Please design the lid that closes the back of a servomotor. A technician opens it to reach the resolver, and it must keep out water jets afterwards.

It sits on a ring-shaped housing whose face is 97.5 mm behind the motor's mounting face. That ring has a 106 mm bore and is 113.4 mm across. Four M3 low-head screws, with heads 2 mm high, pass through the lid on a 118 mm circle at 45° and clamp lid and ring to the motor. The seal is an O-ring of 1.5 mm cord in the bore. Connector openings cut the bore up to depth 93.25, so the O-ring must lie behind that. The shaft's tail turns inside and ends at depth 95.5. The motor may not exceed 115 mm from its mounting face. It runs at about 110 °C. Quantity: 2,000 a year.

A lid with a lip, ears and no undercut is a simple die casting in A380. Only the lip, its groove and the seat are turned, and the screw holes drilled.

The lip is 105.9 mm across and reaches in to depth 92.5. Its groove lies at 94 to 96, behind the connector openings, with a 1.5 mm wall on each side. The groove's floor lies 1.15 mm from the bore's wall, so the cord is squeezed by about 23%.

The plate is 3 mm thick and passes 2 mm behind the turning tail. Four ears, 1 mm thicker, take the screws outside the seal. Over the screw heads the motor ends at 103.5 mm.

An O-ring in a bore holds a lid fast, so two slots, 8 mm wide and 1.4 mm high, let a screwdriver in under the rim on opposite sides. They start at a radius of 54 mm, clear of the bore. The rim also has two small pips.

CAD program (CadQuery, mm):

```python
"""Rear cover."""

import math
import cadquery as cq

REAR_D, REAR_BORE, REAR_Z = 113.4, 106, 97.5  # diameter at the cover's end
TIE_PCD, TIE_BOSS_D, FOOT_PCD, FOOT_D = 118, 6.4, 110, 11  # a wider foot blends each boss into the wall
LOBE_ANGLES, LOBE_R, LOBE_D = (54.5, 144.5), 57, 5.4  # two taller ribs, which the cover follows
COVER_T = 3
COVER_LIP = 3
EAR_H = 1
LUG_ANGLES, LUG_R, LUG_D, LUG_H = (163, 176), 54.5, 3.6, 2.4  # two cast pips on the cover's rim
PRY_ANGLE, PRY_R, PRY_W, PRY_H = 70, 54, 8, 1.4  # two slots for a screwdriver under the cover's rim
EASY = 0.1
LEAD_IN = 0.5
STOCK = 0.4
GROOVE_W = 2
GROOVE_H = 1.15
GROOVE_LAND = 1.5
CLEARANCE = {3: 3.4, 5: 5.5}  # ISO 273
SMALL = 3
LIP_Z = REAR_Z - GROOVE_W - 2 * GROOVE_LAND


def polar(radius, angle):
    return radius * math.cos(math.radians(angle)), radius * math.sin(math.radians(angle))


def circle_of(diameter, count, start=0):
    return [polar(diameter / 2, start + 360 * k / count) for k in range(count)]


TIE_HOLES = circle_of(TIE_PCD, 4, 45)


def turned(points, corners=()):
    """A solid turned about Z from (radius, z) points; corners are (index, radius) to round."""
    half = cq.Sketch().polygon([*points, points[0]])
    for index, radius in corners:
        corner = cq.selectors.NearestToPointSelector((*points[index], 0))
        half = half.reset().vertices(corner).fillet(radius)
    return cq.Workplane("XZ").placeSketch(half.reset()).revolve(360, (0, 0, 0), (0, 1, 0))


def cones(points, z, bottom_r, top_r, height):
    """Upright cones that stand on z."""
    cone = cq.Solid.makeCone(bottom_r, top_r, height)
    return cq.Workplane("XY", origin=(0, 0, z)).pushPoints(points).eachpoint(lambda loc: cone.moved(loc), True)


def o_ring_groove(diameter, z):
    """The ring to cut from a spigot for its groove, from depth z rearward."""
    bottom, top = diameter / 2 - GROOVE_H, diameter / 2
    return turned([(top, z), (bottom, z), (bottom, z + GROOVE_W), (top, z + GROOVE_W)])


def pry_slots():
    depth, taper = PRY_H + STOCK, 5
    draft = depth * math.tan(math.radians(taper))
    mouth = cq.Sketch().rect(PRY_W + 2 * draft, PRY_W + 2 * draft).vertices().fillet(1 + draft).reset()
    slot = (
        cq.Workplane("XY", origin=(PRY_R + PRY_W / 2, 0, REAR_Z - STOCK))
        .placeSketch(mouth)
        .extrude(depth, taper=taper)
        .rotate((0, 0, 0), (0, 0, 1), PRY_ANGLE)
    )
    return slot.union(slot.rotate((0, 0, 0), (0, 0, 1), 180))


def cover_casting():
    lip, back, seat = REAR_BORE / 2 + STOCK, REAR_Z + COVER_T, REAR_Z - STOCK
    lobes = [polar(LOBE_R, angle) for angle in LOBE_ANGLES]
    lugs = [polar(LUG_R, angle) for angle in LUG_ANGLES]
    return (
        turned([
            (0, REAR_Z), (lip - COVER_LIP - 1.2, REAR_Z), (lip - COVER_LIP - 0.7, LIP_Z), (lip, LIP_Z), (lip + 0.2, seat),
            (REAR_D / 2 + 0.5, seat), (REAR_D / 2 + 0.3, back), (0, back)], [(1, 1.5), (6, 1)])
        .union(cones(TIE_HOLES, seat, TIE_BOSS_D / 2 + 0.3, TIE_BOSS_D / 2 + 0.1, COVER_T + EAR_H + STOCK))
        .union(cones(circle_of(FOOT_PCD, 4, 45), seat, FOOT_D / 2 + 0.2, FOOT_D / 2, COVER_T + STOCK))
        .union(cones(lobes, seat, LOBE_D / 2 + 0.2, LOBE_D / 2, COVER_T + STOCK))
        .union(cones(lugs, back, LUG_D / 2, LUG_D / 2 - 0.3, LUG_H))
        .edges(">Z").fillet(1)
        .cut(pry_slots())
    )


def cover_profile():
    """(radius, z) over the cover's lip and out along its seat."""
    lip, c = (REAR_BORE - EASY) / 2, LEAD_IN
    return [(lip - 3 * c, LIP_Z - 2 * c), (lip, LIP_Z + c), (lip, REAR_Z), (TIE_PCD / 2 + TIE_BOSS_D, REAR_Z)]


lip = cover_profile()
tie_holes = (
    cq.Workplane("XY", origin=(0, 0, REAR_Z))
    .pushPoints(TIE_HOLES)
    .circle(CLEARANCE[SMALL] / 2)
    .extrude(COVER_T + EAR_H)
)
cover = (
    cover_casting()
    .cut(turned([*lip, (lip[-1][0], lip[0][1])]))
    .cut(o_ring_groove(REAR_BORE, LIP_Z + GROOVE_LAND))
    .cut(tie_holes)
)

result = cover
```
